A belt's return pulley spins on two ball bearings, and this fixed axle carries them between the arms of a fork. Taking the pulley's middle as zero, the bearings (10 mm bore, 8 mm wide) lie from 6 to 14 mm on each side and the arms from 20 to 30 mm; each arm has a saddle 10 mm wide, open at the top, with an M4 thread in its floor at 25 mm. The belt pulls level, square to the axle, with 1.9 kN in normal running and 2.8 kN at a stall, the axle must not turn or wander endwise, and it has to lift out upward with the pulley for service; plan on 400 a year.

At a stall each bearing passes on 1.4 kN, 15 mm from the middle of its arm. That bends the pin with 21 Nm, or about 215 MPa on the 10 mm section. C45 steel bears that.

The pin is turned from both ends and ground to 9.98 mm, a slip fit in the bearings. A collar, 14 mm across and 11.8 mm long, lies between the two bearings with 0.2 mm of play and stops the pin from wandering through them.

Overall it is 60 mm long, flush with the arms' outer faces. Over each arm a flat is milled 3.5 mm above the axis, with a 4.5 mm hole through it. An M4 screw on each flat holds the pin down in its saddle and stops it turning. The belt's pull is level, so the saddle's side takes it and the screws do not.

CAD program (build123d, mm):

```python
"""Idler pin. About its middle, with z along the pin and y up. The collar is shut in between the two bearings; each end has a flat and a hole for its screw."""

from build123d import *

CLEARANCE = {4: 4.5, 5: 5.5, 6: 6.6, 8: 9.0}
LEAD_IN = 0.5
FIT = 0.02  # slip fit, off the shaft
MAIN_BELT_W = 30
MAIN_FACE = MAIN_BELT_W + 2
FLANGE_T = 1.2
SWAGE_T = 0.8
COLLAR = FLANGE_T + SWAGE_T
MAIN_PULLEY_L = MAIN_FACE + 2 * COLLAR
PIN_D = 10
IDLER_BEARING_W = 8
MOUTH_L = 4
IDLER_SPAN = MAIN_PULLEY_L - 2 * (MOUTH_L + IDLER_BEARING_W)  # between the bearings
PIN_COLLAR_D, PIN_COLLAR_L = 14, IDLER_SPAN - 0.2
FORK_GAP = MAIN_PULLEY_L + 4
FORK_ARM = 10
FORK_X = (FORK_GAP + FORK_ARM) / 2
PIN_L = FORK_GAP + 2 * FORK_ARM
PIN_FLAT = 3.5
BOTTOM = (Align.CENTER, Align.CENTER, Align.MIN)
TOP = (Align.CENTER, Align.CENTER, Align.MAX)


def bored(d, depth, lead_in=0):
    """A plain hole at the current locations, with a chamfer at its mouth."""
    Cylinder(d / 2, depth, align=TOP, mode=Mode.SUBTRACT)
    if lead_in:
        Cone(d / 2, d / 2 + lead_in, lead_in, align=TOP, mode=Mode.SUBTRACT)


def outline(points):
    """A face through (x, y) or (x, y, corner radius) points."""
    with BuildSketch() as sketch:
        Polygon(*[p[:2] for p in points], align=None)
        for x, y, r in (p for p in points if len(p) > 2 and p[2]):
            fillet(sketch.vertices().sort_by_distance((x, y, 0))[0], r)
    face = sketch.sketch.face()
    return face if face.normal_at().Z > 0 else -face


def turned(profile):
    """A solid of revolution about z from (radius, z) points."""
    with BuildPart() as part:
        with BuildSketch(Plane.XZ):
            add(outline(profile))
        revolve(axis=Axis.Z)
    return part.part


def facing(origin, way, x_dir=None):
    """A place whose z points the given way."""
    return Location(Plane(origin=origin, x_dir=x_dir, z_dir=way))


r, end = (PIN_D - FIT) / 2, PIN_L / 2
half = [(PIN_COLLAR_D / 2, PIN_COLLAR_L / 2), (r, PIN_COLLAR_L / 2), (r, end - LEAD_IN), (r - LEAD_IN, end), (0, end)]
with BuildPart() as part:
    add(turned([(x, -z) for x, z in reversed(half)] + half))
    with Locations(*[facing((0, PIN_FLAT, s * FORK_X), (0, 1, 0), (1, 0, 0)) for s in (-1, 1)]):
        Box(PIN_D, FORK_ARM, PIN_D, align=BOTTOM, mode=Mode.SUBTRACT)
        bored(CLEARANCE[4], PIN_D)

result = part.part
```
